Inside an indoor distribution board, a pair of these members carries about 10 kg of breakers and busbars on four cross bridges. Each is clamped between nuts on two M6 studs 795 mm apart, with its front face 30.5 mm from the box's back, and takes the bridges' M5 screws at 56, 76, 448, 468, 527 and 653 mm above the lower stud, their 9.5 mm heads behind that face; 30 mm is free beyond each stud. A fitter's screwdriver may push with 100 N midway between the studs, earth passes from the studs' serrated nuts to the bridges, and 4,000 are needed a year.

Nothing backs the member between its studs, so it has to be a beam. It is a channel 25 mm wide and 16 mm deep, folded from 1.5 mm sheet. A push of 100 N at mid-span gives 100 × 795 / 4 = 19,900 N·mm, and over a section modulus of about 188 mm³ that is 106 MPa. A flat strip of the same width would see twenty times as much.

The flanges point to the rear and end 14.5 mm short of the box's back. Between them are 22 mm, enough for the 9.5 mm screw heads and the M6 nuts.

Galvanised DX51D steel needs no paint, which would insulate the joints, and the serrated nuts bite through its zinc. The strip is laser cut with all its holes, then folded. The holes are 7 mm for the studs and 5.5 mm for the screws. All lie on the centre line, so one part serves left and right. It runs 10 mm past each stud.

CAD program (FreeCAD, mm):

```python
"""Upright. The origin is at the middle of its length, on the front face; y runs up and z to the front.
The lower stud is at y = -397.5. UPRIGHT_Y, BUS_Y and MAIN_Y are heights above the box's underside, which lies 40 mm below that stud."""

import FreeCAD as App
import Part
from FreeCAD import Vector

SIDES = (-1, 1)
SHEET, BEND_R = 1.5, 1.5
UPRIGHT_Y = 437.5
UPRIGHT_L, UPRIGHT_W, UPRIGHT_D = 815, 25, 16
STUD_PITCH = 795
STUD_HOLE = 7
FOOT_PITCH = 20
UPRIGHT_HOLE = 5.5
BUS_Y = 302
BUS_SPAN = 392
MAIN_Y = 630
MAIN_FIX_Y = 63


def rounded_bar(width, top, r):
    """A bar from the upright's open side up to top, with its two long top edges rounded."""
    bar = Part.makeBox(width, UPRIGHT_L, top + UPRIGHT_D, Vector(-width / 2, -UPRIGHT_L / 2, -UPRIGHT_D))
    edges = [e for e in bar.Edges
             if abs(e.CenterOfMass.z - top) < 1e-6 and abs(e.CenterOfMass.y) < 1e-6]
    return bar.makeFillet(r, edges)


def hole(d, y):
    """A cutter through the web."""
    return Part.makeCylinder(d / 2, SHEET + 2, Vector(0, y, -SHEET - 1))


MAIN_BRIDGE_Y = [MAIN_Y - MAIN_FIX_Y, MAIN_Y + MAIN_FIX_Y]
BUS_BRIDGE_Y = [BUS_Y - BUS_SPAN / 2, BUS_Y + BUS_SPAN / 2]
FOOT_SCREW_Y = MAIN_BRIDGE_Y + [y + s * FOOT_PITCH / 2 for y in BUS_BRIDGE_Y for s in SIDES]

upright = rounded_bar(UPRIGHT_W, 0, BEND_R + SHEET).cut(rounded_bar(UPRIGHT_W - 2 * SHEET, -SHEET, BEND_R))
holes = [hole(STUD_HOLE, s * STUD_PITCH / 2) for s in SIDES]
holes += [hole(UPRIGHT_HOLE, y - UPRIGHT_Y) for y in FOOT_SCREW_Y]
upright = upright.cut(holes)

result = upright
Part.show(result)
```
